The lower half of a stage's carriage, 180 mm square at most and 300 a year, ties guides, motor and load plate together. From its underside and centre, four guide blocks, 34 wide, meet it at x ±48.5, y ±49, each with M4 threads on 26 x 26; a motor hangs from six M4 screws at x 0 and ±50, y ±12, and pulls down with 1,400 N; the load plate brings 600 N at z 20, with M6 screws at x and y ±75 and a tongue 138.9 wide and 5 deep. A cover 136 wide passes at z 10.5 to 13.5; bumpers up to y ±65 press with 23 kN at x ±82.5, z 0.2 to 8.2. D-subs (9, 15 and 9 ways) face forward at x -39, 0 and 39, z 9.2, behind a 1.5 mm panel; a readhead's bracket, 26 wide, drops in from above at y -67.3 to -46.5.

The cover has to pass through, so this is a channel: a low deck with a wall 20 mm high at each side, milled from 6061-T6 plate. After roughing, the seat for blocks and motor is cut first and the walls from it, because it sets the motor's air gap.

The deck is 8.5 mm thick. Over the 98 mm between the rails, the motor's pull bends it by about 0.05 mm. It leaves 2 mm to the cover, and the M4 heads sink 4.5 mm into it. It ends at x ±82.5 for the bumpers, while the walls run on to ±90.

The walls stand 139 mm apart and guide the load plate's tongue with 0.05 mm at each side. The front one is hollowed into three bays for the connectors, and the metal between them screens the encoder's wires from the motor's. Two pins, pressed in beside the front blocks, square the saddle to the travel. The bracket's window is 26.1 mm wide, so its sides guide it.

The part in FreeCAD (millimetres):

```python
"""Saddle."""

import FreeCAD as App
import Part
from FreeCAD import Vector

PITCH = {2: 0.4, 3: 0.5, 4: 0.7, 5: 0.8, 6: 1}
CLEAR = {2: 2.4, 3: 3.4, 4: 4.5, 6: 6.6}
COUNTERBORE = {4: (8, 4.5), 6: (11, 6.5)}
RUN_OUT = 2.5  # pitches of drilled hole under a blind thread
CUTTER_R, SMALL_R = 4.2, 2.2  # milled inside corners


def corners(x, y):
    return [(i * x, j * y) for i in (-1, 1) for j in (-1, 1)]


def row(count, pitch):
    return [(i - (count - 1) / 2) * pitch for i in range(count)]


TRAVEL, OVERTRAVEL = 300, 8
STROKE = TRAVEL / 2 + OVERTRAVEL
BASE_L = 506
WELL_Y = 68
SEAT_Z = 36
BUMPER_L = 12.5
RAIL_Y = 49
GUIDE_H = 24
BLOCK_W = 34
BLOCK_X = 48.5
BLOCK_HOLES = corners(13, 13)
PIN_D = 3
PIN_HOLE_D = PIN_D - 0.02  # reamed small, so that the m6 pins are a press fit
PIN_HOLES = [(s * BLOCK_X, -RAIL_Y - (BLOCK_W + PIN_D) / 2) for s in (-1, 1)]
CARRIAGE = 180
HEIGHT = 90
TOP_RIM = 10
DECK_T, WALL_Y = 8.5, 69.5
WALL_H = HEIGHT - TOP_RIM - SEAT_Z - GUIDE_H
TOP_SCREWS, TOP_TAP, M6_THROUGH = corners(75, 75), 14, corners(46, 78)
LOCK_HOLES = [(x, y) for x, y in M6_THROUGH if y > 0]
PANEL_T = 1.5
PANEL_TAP = 7.5
PANEL_HOLES = [(x, 8) for x in row(2, 139)]
FRONT_Y, BEND_RELIEF = PANEL_T - CARRIAGE / 2, 1.2
STRIKE_X = BASE_L / 2 - BUMPER_L - STROKE
BAY_X, BAY_FRONT, BAY_Y, BAY_H = 57, -82, -71.5, 17.5  # room behind the connectors
MID_BAY_X, SIDE_BAY_X = 13, 20.5  # earthed walls between the three bays screen the encoder's wires from the motor's
DUCT_X, DUCT_FRONT, DUCT_Y, DUCT_H, MID_DUCT_X, MID_DUCT_Y = (16, 28), -77, -48, 6.5, 10, -62  # let the wires under the deck
EARTH_X, EARTH_Y, EARTH_Z, EARTH_STEP_X, EARTH_TAP = -61, (BAY_FRONT + BAY_Y) / 2, 5, -66, 7
WIRING_POCKETS = {  # left, right, front, back, height
    "motor bay": (-BAY_X, -SIDE_BAY_X, BAY_FRONT, BAY_Y, BAY_H), "motor duct": (-DUCT_X[1], -DUCT_X[0], DUCT_FRONT, DUCT_Y, DUCT_H),
    "encoder bay": (-MID_BAY_X, MID_BAY_X, BAY_FRONT, BAY_Y, BAY_H), "encoder duct": (-MID_DUCT_X, MID_DUCT_X, DUCT_FRONT, MID_DUCT_Y, DUCT_H),
    "sensor bay": (SIDE_BAY_X, BAY_X, BAY_FRONT, BAY_Y, BAY_H), "sensor duct": (*DUCT_X, DUCT_FRONT, DUCT_Y, DUCT_H),
    "earth step": (EARTH_STEP_X, 10 - BAY_X, BAY_FRONT, BAY_Y, EARTH_Z)}
CLIP_X = 8
CLIP_Y = -41
SADDLE_BLOCK_HOLES = [(x + u, y + v) for x, y in corners(BLOCK_X, RAIL_Y) for u, v in BLOCK_HOLES]
DSUB = {9: (25, 30.8, 17.8), 15: (33.3, 39.1, 26.1)}  # fixing centres, flange, shell
DSUB_X = 39
DSUB_Z = 9.2
PORTS = [(-DSUB_X, 9), (0, 15), (DSUB_X, 9)]  # motor, encoder, thermistor
POST_HOLES = [(x + u, DSUB_Z) for x, ways in PORTS for u in row(2, DSUB[ways][0])]
POST_BLIND, POST_THROUGH = POST_HOLES[2:4], POST_HOLES[:2] + POST_HOLES[4:]
FLANGE_T = 1
PORT_WALL = BAY_FRONT - FRONT_Y
PORT_POCKETS = [(0, 2 * BAY_X, 13.2, FLANGE_T),  # one seat for the flanges, and a window for each body
                *[(x, DSUB[ways][2] + 2, 11.2, PORT_WALL + (0.5 if x else CUTTER_R)) for x, ways in PORTS]]
POLE = 15
TOOTH_PITCH = POLE * 5 / 6
BAR_X = row(3, 4 * TOOTH_PITCH)
BAR_HOLE_Y = 12
MOTOR_HOLES = [(x, s * BAR_HOLE_Y) for x in BAR_X for s in (-1, 1)]
SCALE_T = 0.2
SCALE_Y = -WELL_Y - 0.3
READ_GAP = 0.8
HEAD_L = 24
HEAD_T = 8.5
HEAD_Y = SCALE_Y + SCALE_T + READ_GAP + HEAD_T / 2
BRACKET_L = HEAD_L + 2
BRACKET_SEAT_Z = 4.5
BRACKET_END = 16.5
RISER_BACK = HEAD_T / 2 + 3
BRACKET_HOLES = [(x, 12.5) for x in row(2, 18)]
BRACKET_SCREWS = [(x, HEAD_Y + y) for x, y in BRACKET_HOLES]
WINDOW_W, WINDOW_FRONT = BRACKET_L + 0.1, 0.5 - WALL_Y
HEAD_POCKETS = {"bracket seat": (HEAD_Y + BRACKET_END + 2.6, BRACKET_SEAT_Z), "readhead window": (HEAD_Y + RISER_BACK + 2, -0.5)}  # back, floor


def from_top(points, z):
    return [(Vector(x, y, z), Vector(0, 0, -1)) for x, y in points]


def from_below(points, z):
    return [(Vector(x, y, z), Vector(0, 0, 1)) for x, y in points]


def from_front(points, y):
    return [(Vector(x, y, z), Vector(0, 1, 0)) for x, z in points]


def drill(part, places, d, depth):
    return part.cut([Part.makeCylinder(d / 2, depth, point, direction) for point, direction in places])


def tap_blind(part, places, size, depth):
    part = drill(part, places, size, depth)
    return drill(part, places, size - PITCH[size], depth + RUN_OUT * PITCH[size])


def counterbore(part, places, size, through):
    part = drill(part, places, CLEAR[size], through)
    return drill(part, places, *COUNTERBORE[size])


def rounded_rectangle(left, right, front, back, r):
    centres = [(right - r, back - r), (left + r, back - r), (left + r, front + r), (right - r, front + r)]
    arcs = [Part.makeCircle(r, Vector(x, y, 0), Vector(0, 0, 1), 90 * i, 90 * (i + 1))
            for i, (x, y) in enumerate(centres)]
    edges = []
    for arc, following in zip(arcs, arcs[1:] + arcs[:1]):
        edges += [arc, Part.makeLine(arc.Vertexes[-1].Point, following.Vertexes[0].Point)]
    return Part.Face(Part.Wire(edges))


def saddle_outline():
    """Seen from above; the deck ends short of the walls, where the bumpers meet it."""
    outline = Part.makePlane(CARRIAGE, CARRIAGE - PANEL_T, Vector(-CARRIAGE / 2, FRONT_Y, 0))
    for left in (-STRIKE_X - 30, STRIKE_X):
        outline = outline.cut(rounded_rectangle(left, left + 30, -WALL_Y, WALL_Y, CUTTER_R))
    return outline.Faces[0]


saddle = saddle_outline().extrude(Vector(0, 0, WALL_H))
front_edge = [e for e in saddle.Edges if e.CenterOfMass.distanceToPoint(Vector(0, FRONT_Y, 0)) < 0.01]
saddle = saddle.makeChamfer(BEND_RELIEF, front_edge)
saddle = saddle.cut(Part.makeBox(CARRIAGE, 2 * WALL_Y, WALL_H, Vector(-CARRIAGE / 2, -WALL_Y, DECK_T)))
for left, right, front, back, height in WIRING_POCKETS.values():
    pocket = rounded_rectangle(left, right, front, back, CUTTER_R)
    saddle = saddle.cut(pocket.extrude(Vector(0, 0, height)))
for x, width, height, depth in PORT_POCKETS:
    pocket = rounded_rectangle(x - width / 2, x + width / 2, DSUB_Z - height / 2, DSUB_Z + height / 2, SMALL_R)
    pocket.rotate(Vector(0, 0, 0), Vector(1, 0, 0), 90)
    pocket.translate(Vector(0, FRONT_Y, 0))
    saddle = saddle.cut(pocket.extrude(Vector(0, depth, 0)))
saddle = drill(saddle, from_front(POST_THROUGH, FRONT_Y), 3, PORT_WALL)
saddle = counterbore(saddle, from_top(SADDLE_BLOCK_HOLES + MOTOR_HOLES, DECK_T), 4, DECK_T)
for back, floor in HEAD_POCKETS.values():
    pocket = rounded_rectangle(-WINDOW_W / 2, WINDOW_W / 2, WINDOW_FRONT, back, SMALL_R)
    pocket.translate(Vector(0, 0, floor))
    saddle = saddle.cut(pocket.extrude(Vector(0, 0, WALL_H)))
saddle = drill(saddle, from_top(BRACKET_SCREWS, BRACKET_SEAT_Z), 3, BRACKET_SEAT_Z)
saddle = drill(saddle, from_top(PIN_HOLES, DECK_T), PIN_HOLE_D, DECK_T)
saddle = drill(saddle, from_top(LOCK_HOLES, WALL_H), CLEAR[6], WALL_H)
saddle = tap_blind(saddle, from_top(TOP_SCREWS, WALL_H), 6, TOP_TAP)
saddle = tap_blind(saddle, from_front(PANEL_HOLES + POST_BLIND, FRONT_Y), 3, PANEL_TAP)
saddle = tap_blind(saddle, from_below([(EARTH_X, EARTH_Y)], EARTH_Z), 3, EARTH_TAP)
saddle = drill(saddle, from_below([(-CLIP_X, CLIP_Y), (CLIP_X, CLIP_Y)], 0), 3, DECK_T)

result = saddle.removeSplitter()
Part.show(result)
```
